The robot's plastic cover has a large opening in its top, and a steel beam moves up and down through it. I need a support that holds the cover's rear edge in place there. Two go into each robot, 800 a year.

Heights are from the floor. It stands on a steel plate whose top is at 35 mm; the plate is 8 mm thick and has a 9 mm hole, countersunk from below. At 274.7 mm it meets an aluminium angle under the cover. Angle and cover are 5.3 mm thick together, with a 9 mm hole on the same axis.

The beam's face passes 19 mm from that axis. Keep 10 mm clear of it. Somebody may push the edge sideways with 100 N, and the cover has only 5 mm to the beam. The hall is dry, with some spilt coolant.

The length is fixed by the two faces: 274.7 − 35 = 239.7 mm. What is left to choose is the section and the ends.

The beam allows a radius of 9 mm, so I take 16 mm round bar. With 100 N at the top, the foot sees 24 N m, which is 64 MPa round the screw's hole in S235. The top moves 0.7 mm, well inside the 5 mm gap.

Both ends are tapped on the axis, so the whole piece is turned from bar. The foot has an M8 thread, 15 mm deep; a 20 mm countersunk screw through the 8 mm plate uses 12 of it and leaves the underside flush. The top has an M5, 12 deep. A 12 mm screw through 5.3 mm of cover and angle still holds 6.7 mm of thread. An ordinary M5 cap head, 8.5 mm wide, would drop through the 9 mm hole, so the screw has a wafer head, 15 mm wide and 2 mm high. Zinc plating keeps coolant from rusting it.

The model, in CadQuery:

```python
"""Rear pillar. Its foot is at z = 0, which is 35 mm above the floor."""

import cadquery as cq

CLEARANCE = 27
SHELL_TOP = 280
SHELL_WALL = 3.3
FLOOR_T = 8
FLOOR_Z = CLEARANCE + FLOOR_T
PILLAR_D = 16
PILLAR_THREAD = 12
PILLAR_FOOT_THREAD = 15
BEARER = (25, 2)
PITCH = {3: 0.5, 4: 0.7, 5: 0.8, 6: 1, 8: 1.25, 10: 1.5, 12: 1.75}
CORE = {3: 2.5, 4: 3.3, 5: 4.2, 6: 5, 8: 6.8, 10: 8.5, 12: 10.2}


def tapped(body, face, size, depth):
    """Blind threads, with the tap drill three pitches deeper."""
    body = body.faces(face).workplane().hole(size, depth)
    return body.faces(face).workplane().hole(CORE[size], depth + 3 * PITCH[size])


BEARER_TOP = SHELL_TOP - SHELL_WALL
REAR_PILLAR_H = BEARER_TOP - BEARER[1] - FLOOR_Z
height = REAR_PILLAR_H

p = cq.Workplane("XY").circle(PILLAR_D / 2).extrude(height)
p = tapped(p, ">Z", 5, PILLAR_THREAD)
p = tapped(p, "<Z", 8, PILLAR_FOOT_THREAD)

result = p
```
